One shaft is needed to split a ramp lift's torque between its two sides.

Measure along the shaft from the robot's centreline, right positive, in mm. The driven sprocket's hub lies from -43 to -6 and has two opposite keyways. The output sprockets' hubs lie from 258 to 295 on each side, with one keyway each. All have 15 mm bores and 5 mm keyways. Plain bushes of 15 mm bore sit at -63 to -51, -3 to 9, and 301 to 313 on both sides.

The slip clutch lets 171 N·m in at the middle, and half goes out at each end. Each output chain then pulls 4.7 kN, centred 288 out. The frame is 650 wide, and the shaft must stay inside it.

Hubs and bushes are already in line when the shaft is pushed through from one side. Each hub is then slid inward or left, clear of its seats, for its keys to be laid in, and slid back over them. The driven hub takes the bush at -63 to -51 along, whose plate is bolted up only afterwards.

Since it has to pass through every hub and bush, the shaft is one plain diameter without shoulders: 15 mm bright bar, 630 mm long, faced and chamfered 1 mm at the ends.

The worst section lies under an output sprocket. The chain pulls 4.7 kN about 19 mm from the bush's middle, which gives some 84 N·m of bending on top of 86 N·m of torque. With the key seat cut away, that makes about 410 MPa. Mild steel would yield, so I use 42CrMo4 bought quenched and tempered to 900 MPa; it needs no heat treatment after cutting.

Four seats, 5 mm wide and 3 mm deep, are routed for 36 mm keys. The driven hub gets two on opposite sides: each then bears about 160 MPa, where a single one would bear twice that. All seats stop short of the bushes, so no edge scrapes them.

The model, in CadQuery:

```python
"""Countershaft."""

import cadquery as cq

SHAFT, LIFT_SHAFT = 12, 15
KEYWAYS = {SHAFT: (4, 3.5), LIFT_SHAFT: (5, 4.5)}  # DIN 6885: the key's side, and its floor from the shaft's axis
KEYS = {"Long key": (SHAFT, 22), "Lever key": (LIFT_SHAFT, 22), "Lift key": (LIFT_SHAFT, 36)}  # shaft and length
LIFT_HUB = 37
SPROCKET_Y = 295  # outer face of the side sprockets
LIFT_SHAFT_LENGTH = 630
CENTRE_TEETH_Y, CENTRE_HUB_BACK = -12, 6  # right face of the driven sprocket's teeth, and how far its hub reaches beyond that face


def key_seat(shaft, start, end):
    """The pocket on +x of a shaft along z, for a key from start to end, as a tool to cut with."""
    key, floor = KEYWAYS[shaft]
    return (
        cq.Workplane("YZ", origin=(floor, 0, (start + end) / 2))
        .slot2D(end - start + key, key, 90)
        .extrude(key)
    )


def lift_shaft(seats):
    """Bright bar, sold quenched and tempered to a yield of 900 MPa; z runs along it from the robot's centreline, right positive. seats: (angle, start, end) of each key; none reaches a bush."""
    piece = cq.Workplane("XY").cylinder(LIFT_SHAFT_LENGTH, LIFT_SHAFT / 2).edges("%CIRCLE").chamfer(1)
    for angle, start, end in seats:
        piece = piece.cut(key_seat(LIFT_SHAFT, start, end).rotate((0, 0, 0), (0, 0, 1), angle))
    return piece


def countershaft_seats():
    key, centre = KEYS["Lift key"][1], CENTRE_TEETH_Y + CENTRE_HUB_BACK - LIFT_HUB
    starts = [(0, LIFT_HUB - key - SPROCKET_Y), (0, centre), (180, centre), (0, SPROCKET_Y - LIFT_HUB)]
    return [(angle, start, start + key) for angle, start in starts]


result = lift_shaft(countershaft_seats())
```
